This part gathers 150 A from thirty battery cells and hands it to three cable lugs. We need 20,000 a year. Datum: middle of the cell grid, on the outer face, cells toward -z.

- Contacts: thirty thin nickel cups, 5 in x by 6 in y, 27.8 mm pitch. Each hangs through the part from a 16 mm square rim welded on the outer face, and is 10.95 mm square just under that rim.
- Support: a flat holder underneath, 139 x 167 mm. Its pegs want 10 mm holes at x ±41.7, y 0 and ±55.6.
- Lugs: M8, bearing on a face at y = -95 that looks toward -y. Bolt axes at x 0 and ±30, z = -10. A 16 mm washer sits behind each.

Any lug may be pulled with 100 N, outward or down. Keep it under 175 g and within 1.5 mm of the holder's outline, except at the lugs. It is stored for up to a year before use.

Current and the 100 N pull settle the sheet. I use half-hard ETP copper, 0.8 mm thick. A downward pull bends the 90 mm neck over an 11 mm lever: 1,100 / 9.6 = 115 MPa, against a yield of about 200. Sheet of 0.6 mm would reach 204 MPa, and 1.0 mm would weigh about 194 g.

The lug face is a flange bent down from the neck. Its 0.8 mm inside radius leaves 8.4 mm of flat above each bolt, so the washer seats flat. The holes are 8.4 mm.

Windows 11 mm square let the cups through and centre them. Across a row, 85 mm of copper remains, or 2.2 A/mm².

A progressive die cuts every hole and makes the bend. Burrs are then brushed off so that the rims lie flat, and nickel plating keeps the joints from tarnishing.

The weak point is the 1 mm radius where neck meets plate. With the pull at an outer lug I expect local yield there from about 90 N, to be tested.

The part in FreeCAD (millimetres):

```python
"""Plate. Origin: the middle of the cell grid, on the outer face. The cells lie toward -z."""

import FreeCAD as App
import Part
from FreeCAD import Vector

CELL_PITCH = 27.8  # mates with a cell holder for 26650 cells, 26.2 across
COLUMNS, ROWS = 5, 6
CELL_GRID = (CELL_PITCH, CELL_PITCH, COLUMNS, ROWS)
PLATE_W, PLATE_L, PLATE_R = 140, 168, 5
PLATE_T = 0.8  # half-hard, sold in 0.6 to 1.5; the neck needs 0.8 for the terminal load
WINDOW, WINDOW_R = 11, 0.6
MOUNT_D = 10  # for the holder's pegs or screws, each midway among four cells
MOUNT_GRID = (3 * CELL_PITCH, 2 * CELL_PITCH, 2, 3)  # two lines of three
NECK_W, NECK_L, NECK_R = 90, 11, 1
BEND_R = PLATE_T  # inside
BOLT_D = 8.4  # mates with an M8 bolt and cable lug, ISO 273 fine
WASHER_D = 16  # ISO 7089 M8
BOLT_PITCH, BOLTS = 30, 3
BOLT_DROP = 10  # below the outer face: the washer lies flat, clear of the bend
FLANGE_H, FLANGE_R = BOLT_DROP + WASHER_D / 2, 4
FLANGE_Y = -PLATE_L / 2 - NECK_L  # the face that the lugs bear on


def grid(x_pitch, y_pitch, columns, rows):
    """Points of a grid centred on the origin."""
    return [
        Vector((i - (columns - 1) / 2) * x_pitch, (j - (rows - 1) / 2) * y_pitch, 0)
        for i in range(columns)
        for j in range(rows)
    ]


def rounded_sheet(width, length, radius):
    """Centred rectangle with round corners, PLATE_T thick, its top at z = 0."""
    box = Part.makeBox(width, length, PLATE_T, Vector(-width / 2, -length / 2, -PLATE_T))
    corners = [e for e in box.Edges if e.BoundBox.ZLength > PLATE_T / 2]
    return box.makeFillet(radius, corners)


def edge_at(shape, x, y, z):
    """The edge whose middle is nearest to the point."""
    point = Vector(x, y, z)
    return min(shape.Edges, key=lambda e: e.CenterOfMass.distanceToPoint(point))


# Sheet with its neck
neck = Part.makeBox(NECK_W, -FLANGE_Y, PLATE_T, Vector(-NECK_W / 2, FLANGE_Y, -PLATE_T))
plate = rounded_sheet(PLATE_W, PLATE_L, PLATE_R).fuse(neck).removeSplitter()
shoulders = [edge_at(plate, x, -PLATE_L / 2, -PLATE_T / 2) for x in (-NECK_W / 2, NECK_W / 2)]
plate = plate.makeFillet(NECK_R, shoulders)

# Terminal flange, bent toward the cells
flange = Part.makeBox(NECK_W, PLATE_T, FLANGE_H, Vector(-NECK_W / 2, FLANGE_Y, -FLANGE_H))
corners = [
    edge_at(flange, x, FLANGE_Y + PLATE_T / 2, -FLANGE_H) for x in (-NECK_W / 2, NECK_W / 2)
]
flange = flange.makeFillet(FLANGE_R, corners)
flange = flange.cut([
    Part.makeCylinder(BOLT_D / 2, PLATE_T, p + Vector(0, FLANGE_Y, -BOLT_DROP), Vector(0, 1, 0))
    for p in grid(BOLT_PITCH, 0, BOLTS, 1)
])
plate = plate.fuse(flange).removeSplitter()
for inset, radius in ((PLATE_T, BEND_R), (0, BEND_R + PLATE_T)):
    plate = plate.makeFillet(radius, [edge_at(plate, 0, FLANGE_Y + inset, -inset)])

# Cell windows and mounting holes
window = rounded_sheet(WINDOW, WINDOW, WINDOW_R)
mount = Part.makeCylinder(MOUNT_D / 2, PLATE_T, Vector(0, 0, -PLATE_T))
openings = [window.translated(p) for p in grid(*CELL_GRID)]
openings += [mount.translated(p) for p in grid(*MOUNT_GRID)]
plate = plate.cut(openings)

result = plate
Part.show(result)
```
